The front of see-through, full-rim eyeglasses carries two lenses, two folding arms and a magnetic sun clip, and rests on the nose. Datum: mid-frame at hinge height; x outward, y back, z up, in mm.

- Lens edge: 110° V, its ridge 0.7 outside this x/z outline: 36/-34.1, 25.3/-32.7, 18.5/-29.1, 14.1/-21.2, 11.2/-10.2, 11.5/-3.2, 15.9/2.1, 25.7/4.7, 40/5.3, 51.8/4.7, 57.8/2.5, 61.2/-3, 61.2/-12, 58.2/-22.9, 53.8/-29.5, 47/-32.8. The ridge follows radius 128.2 about (24, 115, 5).
- Arms stop against y = 0, at x 69.2 to 72.5, z ±3.8; mid-face gate stub 1.2 × 2.2, 0.5 long.
- Hinge at x = 66.5: foot 2.4 wide, 4.2 tall, 4.5 deep, waist 1.2; pull 52 N.
- One magnet, 5 × 2 × 1.5, per outer rim.
- Spreading load: 2 N at y = 115.
- Tools strip 0.25 of undercut at most.
- 50,000 a year.

Tinted copolyester, injection moulded along the line of sight, gives a clear front that barely swells, so the lenses stay tight. The face has a radius of 130 mm, which puts the lens ridge 1.8 mm under it.

The rims are 4 mm deep. At the bridge, 5.8 mm tall, the spreading load gives 2 × 129 / 15.5 = 17 MPa.

The groove is 0.55 mm deep. Lifters form its full lips above and below the lens. At the sides the face's lip falls to 0.2 mm, so that it strips within the tool's limit.

Behind each end a block reaches back to y = 0, thick enough to bury the hinge's foot with about 3 mm of plastic ahead of it. The stop face has a pocket 0.6 mm deep, with 0.5 mm of room round the gate stub.

The magnet's pocket opens to the back and leaves 0.8 mm of cover. The nose pads are moulded on, in one piece with the rims.

CAD program (FreeCAD, mm):

```python
"""Front. As moulded, before the hinges are set, it has plain sockets for their feet."""

import FreeCAD as App
import Part
from FreeCAD import Vector
from math import radians, sqrt, tan

FAR = 120  # larger than any face that is trimmed
HALF_WIDTH, END_HALF = 72.5, 3.8  # to the endpiece's tip; half its height
RIM_DEPTH, EDGE_R, LIP_R, END_R, DRAFT = 4, 0.7, 0.3, 1, 1
BASE_R, BASE_CENTRE = 130, Vector(24, 115, 5)  # each rim and lens lies on a sphere of base curve 4
CREST, NOTCH, SHOULDER, THROAT, ARCH = (0, 3.1), (8.7, 2.9), (57, 8), (67.8, -4.1), (0, -2.2)
END_TOP, END_LOW = (HALF_WIDTH, END_HALF), (HALF_WIDTH, -END_HALF)
BROW = [NOTCH, (14, 5.6), (20, 7.5), (30, 8.6), (42, 8.9), SHOULDER]
CHEEK = [THROAT, (64, -16), (60.3, -25), (55.5, -31.4), (48, -34.8), (36, -36.4), (24, -35), (16.5, -30.4),
         (10.8, -21.5), (7.2, -12), (5.5, -6.3), (3.6, -3.2), ARCH]
OPENING = [(36, -34.1), (25.3, -32.7), (18.5, -29.1), (14.1, -21.2), (11.2, -10.2), (11.5, -3.2), (15.9, 2.1),
           (25.7, 4.7), (40, 5.3), (51.8, 4.7), (57.8, 2.5), (61.2, -3), (61.2, -12), (58.2, -22.9), (53.8, -29.5),
           (47, -32.8)]
SCOOP_R = 60  # from the shoulder down to the endpiece
CORNERS = [(NOTCH, 1), (SHOULDER, 15), (END_TOP, END_R), (END_LOW, END_R), (THROAT, 2.5)]
BRIDGE_Y, BRIDGE_RISE, BRIDGE_BLEND = -16.2, 5, 2.5
BRIDGE = [(7, 13), (-8, 4)]  # z, half width of the raised bridge
PAD = [(-4.5, 7.5, 10.8, 0.5), (-9, 6.6, 10.7, 4.5), (-14, 8, 11.7, 6.7), (-19, 10, 13, 5.8), (-24, 12.4, 15, 3.3),
       (-29, 15.8, 18, 0.5)]  # nose pad: z, x from, x to, reach
PAD_ROOT = 3.2  # under the face
LUG_W, LUG_H, LUG_DEPTH, LUG_R, LUG_DRAFT = 8.5, 7.8, 6, 2, 3  # the hinge's seat behind the endpiece
GATE_W, GATE_H = 1.2, 2.2  # the temple's gate, in the middle of its joint face
GATE_RELIEF, GATE_ROOM = 0.6, 0.5  # a pocket in the stop face takes the gate's stub, with room to swing out
LENS_CENTRE = Vector(36, -9.5, -16)
LENS_SET = 0.9
LENS_T = 1.8
BEVEL_ANGLE, GROOVE = 110, 0.55  # the V's angle, and its depth in the rim
SIDE_LIP = 0.2  # beside the nose and the temple the face's lip is as low as the mould can strip
LIP_FULL, LIP_LOW = 12, 18  # it falls between these distances from the lens's centre
RIDGE_DEPTH = LENS_SET + LENS_T / 2  # the V follows the base curve, in the middle of the lens's edge
LENS_AXIS = (BASE_CENTRE - LENS_CENTRE).normalize()
FLANK = tan(radians(BEVEL_ANGLE / 2))
MAGNET_X, MAGNET_Z, MAGNET_LEAN = 64.4, -8.8, 10
MAGNET_R = 0.3
MAGNET_T, MAGNET_COVER = 1.5, 0.8  # the cover is as thin as the melt fills
POCKET_W, POCKET_H = 2.5, 5.2  # open to the back, along the mould's pull
PIVOT_X = 66.5
KNUCKLE, NUT_KNUCKLE = 0.7, 1.4
HINGE_H = 4 * KNUCKLE + NUT_KNUCKLE
FOOT_W, FOOT_DEPTH, FOOT_R = 2.4, 4.5, 0.4  # the front half's foot is sunk in hot, up to its shoulders
WAIST_W, WAIST_DEPTH, WAIST_R = 1.2, 2.2, 1.6
SOCKET_W = 2  # as moulded; the melt that the foot pushes aside fills its waist
TEMPLE_T = 3.3


def spline(points, **options):
    curve = Part.BSplineCurve()
    curve.interpolate(points, **options)
    return curve.toShape()


def rounded_prism(width, height, radius, length, draft=0):
    """From the origin along z, opening with its draft."""
    x, y = width / 2 - radius, height / 2 - radius
    sections = []
    for z in (0, length):
        r = radius + z * tan(radians(draft))
        arcs = [Part.makeCircle(r, Vector(cx, cy, z), Vector(0, 0, 1), angle, angle + 90)
                for cx, cy, angle in ((x, y, 0), (-x, y, 90), (-x, -y, 180), (x, -y, 270))]
        edges = []
        for arc, following in zip(arcs, arcs[1:] + arcs[:1]):
            edges += [arc, Part.makeLine(arc.Vertexes[-1].Point, following.Vertexes[0].Point)]
        sections.append(Part.Wire(edges))
    return Part.makeLoft(sections, True, True)


def magnet_place():
    """On the magnet's front pole, with z square to the rim's face."""
    pole = Vector(MAGNET_X, face_y(MAGNET_X, MAGNET_Z, MAGNET_COVER), MAGNET_Z)
    inward = BASE_CENTRE - pole
    return App.Placement(pole, App.Rotation(Vector(0, 0, 1), inward))


def face_y(x, z, depth):
    """y of the point that lies so deep under the rim's face."""
    return BASE_CENTRE.y - sqrt((BASE_R - depth) ** 2 - (x - BASE_CENTRE.x) ** 2 - (z - BASE_CENTRE.z) ** 2)


def rim_edges(part):
    """The edges where the walls along y meet the faces across it."""
    walls, across = [], []
    for face in part.Faces:
        u0, u1, v0, v1 = face.ParameterRange
        normal = face.normalAt((u0 + u1) / 2, (v0 + v1) / 2)
        (walls if abs(normal.y) < radians(2 * DRAFT) else across).append(face)
    on_walls = [edge for face in walls for edge in face.Edges]
    return [edge for face in across for edge in face.Edges if any(edge.isSame(other) for other in on_walls)]


def behind_face(depth):
    """All that lies more than depth behind the face of the left rim and the bridge."""
    sections = []
    for z, half_width in BRIDGE:
        centre = Vector(0, BRIDGE_Y + BRIDGE_RISE + depth, z)
        side, back = Vector(half_width, 0, 0), Vector(0, BRIDGE_RISE, 0)
        if half_width > BRIDGE_RISE:
            ellipse = Part.Ellipse(centre + side, centre + back, centre)
        else:
            ellipse = Part.Ellipse(centre + back, centre - side, centre)
        sections.append(Part.Wire(ellipse.toShape()))
    bridge = Part.makeLoft(sections, True)
    left = Part.makeBox(FAR, FAR, FAR, Vector(0, -FAR / 2, -FAR / 2))
    form = Part.makeSphere(BASE_R - depth, BASE_CENTRE).fuse(bridge).common(left)
    notch = Part.Vertex(Vector(NOTCH[0], face_y(*NOTCH, depth), NOTCH[1]))
    crease = min(form.Edges, key=lambda edge: edge.distToShape(notch)[0])
    return form.makeFillet(BRIDGE_BLEND, [crease])


def front_prism():
    """The outline of the front's left half, drawn forward from the joint plane with its draft."""
    ring = [CREST, *BROW, END_TOP, END_LOW, *CHEEK]
    outward = {CREST: Vector(0, 0, 1), ARCH: Vector(0, 0, -1)}
    for a, b, c in zip(ring, ring[1:], ring[2:]):
        a, middle, c = (Vector(x, 0, z) for x, z in (a, b, c))
        along = ((middle - a).normalize() + (c - middle).normalize()).normalize()
        outward[b] = Vector(-along.z, 0, along.x)
    length = 1 - BRIDGE_Y
    sections = []
    for ahead in (0, length):
        at = {p: Vector(p[0], -ahead, p[1]) + outward[p] * (ahead * tan(radians(DRAFT))) for p in ring}
        chord = at[END_TOP] - at[SHOULDER]
        sag = SCOOP_R - sqrt(SCOOP_R ** 2 - (chord.Length / 2) ** 2)
        scoop = (at[SHOULDER] + at[END_TOP]) * 0.5 + Vector(chord.z, 0, -chord.x).normalize() * sag
        sections.append(Part.Wire([
            Part.makeLine(at[ARCH], at[CREST]),
            Part.makeLine(at[CREST], at[NOTCH]),
            spline([at[p] for p in BROW]),
            Part.Arc(at[SHOULDER], scoop, at[END_TOP]).toShape(),
            Part.makeLine(at[END_TOP], at[END_LOW]),
            Part.makeLine(at[END_LOW], at[THROAT]),
            spline([at[p] for p in CHEEK], InitialTangent=Vector(-0.3, 0, -1), FinalTangent=Vector(-1, 0, 0)),
        ]))
    prism = Part.makeLoft(sections, True, True)
    for (x, z), radius in CORNERS:
        spot = Vector(x, -length / 2, z)
        corner = min(prism.Edges, key=lambda edge: (edge.CenterOfMass - spot).Length)
        prism = prism.makeFillet(radius, [corner])
    return prism


def ridge_points(grow, steps=48):
    """Points round the lens opening on the bevel's curve, grown square to the lens's axis."""
    outline = spline([Vector(x, 0, z) for x, z in OPENING], PeriodicFlag=True)
    spots = [Vector(p.x, face_y(p.x, p.z, RIDGE_DEPTH), p.z) for p in outline.discretize(steps + 1)[:steps]]
    return [p + (spots[(k + 1) % steps] - spots[k - 1]).cross(LENS_AXIS).normalize() * grow
            for k, p in enumerate(spots)]


def flank_points(rise, way):
    """Where the V's flank toward the face (way -1) or the back (+1) has risen so far from the opening."""
    return [p + Vector(0, way * (GROOVE - rise) / (LENS_AXIS.y / FLANK + way * (q - p).y), 0)
            for p, q in zip(ridge_points(rise), ridge_points(rise + 1))]


def lens_prism(*rings):
    """The lens outline, lofted through rings of points; before and behind these it opens with draft."""
    flare = -LENS_CENTRE.y * tan(radians(DRAFT))
    first, last = ([Vector(p.x, y, p.z) + Vector(p.x - LENS_CENTRE.x, 0, p.z - LENS_CENTRE.z).normalize() * flare
                    for p in ring]
                   for ring, y in ((rings[0], 2 * LENS_CENTRE.y), (rings[-1], 0)))
    wires = [Part.Wire(spline(ring, PeriodicFlag=True, Parameters=[float(k) for k in range(len(ring) + 1)]))
             for ring in (first, *rings, last)]
    return Part.makeLoft(wires, True, True)


def lens_opening():
    """From the face's lip through the groove's floor to the lip on the eye's side."""
    lip = [full + (low - full) * min(max((abs(full.x - LENS_CENTRE.x) - LIP_FULL) / (LIP_LOW - LIP_FULL), 0), 1)
           for full, low in zip(flank_points(0, -1), flank_points(GROOVE - SIDE_LIP, -1))]
    return lens_prism(lip, ridge_points(GROOVE), flank_points(0, 1))


def nose_pad():
    sections = []
    for z, x0, x1, reach in PAD:
        y = face_y(x1, z, PAD_ROOT)
        start, end = Vector(x0, y, z), Vector(x1, y, z)
        curve = Part.BezierCurve()
        curve.setPoles([start, Vector((x0 + x1) / 2, y + reach, z),
                        Vector(x1 - reach * tan(radians(DRAFT)), y + reach, z), end])
        sections.append(Part.Wire([curve.toShape(), Part.makeLine(end, start)]))
    return Part.makeLoft(sections, True, False, False, 8)


def magnet_pocket():
    """Straight along y, down to a slanted floor for the left magnet."""
    floor = magnet_place()
    start = floor.multVec(Vector(0, 0, MAGNET_T / 2)) - Vector(0, MAGNET_T, 0)
    lean = App.Rotation(Vector(0, 0, 1), MAGNET_LEAN)
    pocket = rounded_prism(POCKET_W, POCKET_H, MAGNET_R, RIM_DEPTH + 1, DRAFT / 2)
    pocket.Placement = App.Placement(start, App.Rotation(Vector(1, 0, 0), -90).multiply(lean))
    above_floor = Part.makeCylinder(FAR, FAR)
    above_floor.Placement = floor
    return pocket.common(above_floor)


def front_hinge_foot():
    foot = Part.makeBox(FOOT_W, FOOT_DEPTH, HINGE_H, Vector(PIVOT_X - FOOT_W / 2, -FOOT_DEPTH, -HINGE_H / 2))
    deepest = [edge for edge in foot.Edges
               if edge.CenterOfMass.y < -FOOT_DEPTH + 0.01 and abs(edge.CenterOfMass.z) < 0.01]
    foot = foot.makeFillet(FOOT_R, deepest)
    for side in (-1, 1):
        x = PIVOT_X + side * (WAIST_W / 2 + WAIST_R)
        foot = foot.cut(Part.makeCylinder(WAIST_R, 2 * HINGE_H, Vector(x, -WAIST_DEPTH, -HINGE_H)))
    return foot.removeSplitter()


hinges_set = True

face_form, back_form = behind_face(0), behind_face(RIM_DEPTH)
forward = App.Rotation(Vector(1, 0, 0), 90)  # turns z to -y
lug = rounded_prism(2 * LUG_W, LUG_H, LUG_R, LUG_DEPTH + 1, LUG_DRAFT)
lug.Placement = App.Placement(Vector(HALF_WIDTH, 1, 0), forward)
hollow = back_form.cut(lug)


def middle_of(edge):
    return edge.valueAt((edge.FirstParameter + edge.LastParameter) / 2)


def is_on(edge, form):
    return form.Shells[0].distToShape(Part.Vertex(middle_of(edge)))[0] < 0.01


def on_face_or_back(edge):
    return middle_of(edge).x > 1 and (is_on(edge, face_form) or is_on(edge, back_form))


front = front_prism().common(face_form).cut(hollow)
front = front.makeFillet(EDGE_R, [edge for edge in rim_edges(front) if on_face_or_back(edge)])

opening = lens_opening()
front = front.cut(opening)
lips = [edge for edge in front.Edges if not edge.Degenerated and is_on(edge, opening) and on_face_or_back(edge)]
front = front.makeFillet(LIP_R, lips)

front = front.fuse(nose_pad()).cut(magnet_pocket())

gate_pocket = rounded_prism(GATE_W + 2 * GATE_ROOM, GATE_H + 2 * GATE_ROOM, GATE_ROOM, GATE_RELIEF)
gate_pocket.Placement = App.Placement(Vector(HALF_WIDTH - TEMPLE_T / 2, 0, 0), forward)
front = front.cut(gate_pocket)

if hinges_set:
    front = front.cut(front_hinge_foot())
else:
    sections = []
    for depth in (0, FOOT_DEPTH):
        inset = depth * tan(radians(DRAFT / 2))
        x, z = SOCKET_W / 2 - inset, HINGE_H / 2 - inset
        sections.append(Part.makePolygon([Vector(PIVOT_X + i * x, -depth, k * z)
                                          for i, k in ((-1, -1), (1, -1), (1, 1), (-1, 1), (-1, -1))]))
    front = front.cut(Part.makeLoft(sections, True, True))

result = front.fuse(front.mirror(Vector(0, 0, 0), Vector(1, 0, 0)))
Part.show(result)
```
